To show how far a crawler has gone, each of 200 reels a year measures its cable with a wheel on an encoder. Sideways distances start at the cable's centre plane.
- Cable: 7 mm, polyurethane jacket, wet. A sprung roller presses it onto the wheel's top, where it runs straight and level.
- Guide sheaves set that level, and will be placed to suit the wheel. The front one is 48 mm across, 56 mm ahead of the encoder's axis, with its root under the cable on a 42 mm circle. The wheel must clear it.
- Encoder: 600 pulses a turn, 6 mm shaft with a flat. The shaft comes from the right and ends 5.5 mm short of the centre plane.
- Mounting cheek: 17.5 mm to the right.
- Wanted: steps under 1 mm, size error under 0.1 %, no slip.

A turn should equal a round length of cable, and the wheel should be large, so that wear and dirt matter little. At 63.7 mm it counts π × 63.7 = 200.1 mm a turn, 0.06 % off 200 mm. One pulse is 0.33 mm. The next round step, 250 mm a turn, would need 80 mm and hit the front sheave; this size clears it by 1.2 mm.

The tread is 12 mm wide for the 7 mm cable, and knurled to grip the wet jacket. The wheel is turned, reamed and knurled from aluminium 6061, which keeps the overhung mass on the encoder's bearings low. Knurling raises the diameter by about half its pitch: 0.3 mm at a pitch of 0.6 mm, or 0.5 % too much cable a turn. So the blank is turned that much smaller, and the crests are skimmed after knurling to between 63.60 and 63.72 mm, which keeps a turn within 0.1 % of 200 mm.

The shaft ends before it reaches the tread's middle, so a 16 mm hub extends 10 mm toward the cheek and leaves 1.5 mm free. An M3 set screw in the hub, 11 mm from the centre plane, presses on the shaft's flat. The 6.02 mm bore is a close sliding fit.

CAD program (OpenSCAD, mm):

```openscad
// Counter wheel. Its tread is knurled.

$fn = 96;

COUNTER_D = 63.7;

r = COUNTER_D / 2;
bore_r = 3.01;
hub_r = 8;
chamfer = 0.5;
eps = 0.01;

module plain_hole(d, depth) {
    translate([0, 0, -depth])
        cylinder(d = d, h = depth + eps);
}

difference() {
    rotate_extrude()
        polygon([
            [bore_r, -6],
            [r - chamfer, -6], [r, -6 + chamfer],
            [r, 6 - chamfer], [r - chamfer, 6],
            [hub_r, 6],
            [hub_r, 16 - chamfer], [hub_r - chamfer, 16],
            [bore_r, 16]
        ]);

    translate([hub_r, 0, 11])
        rotate([0, 90, 0])
            plain_hole(3, 8);
}
```
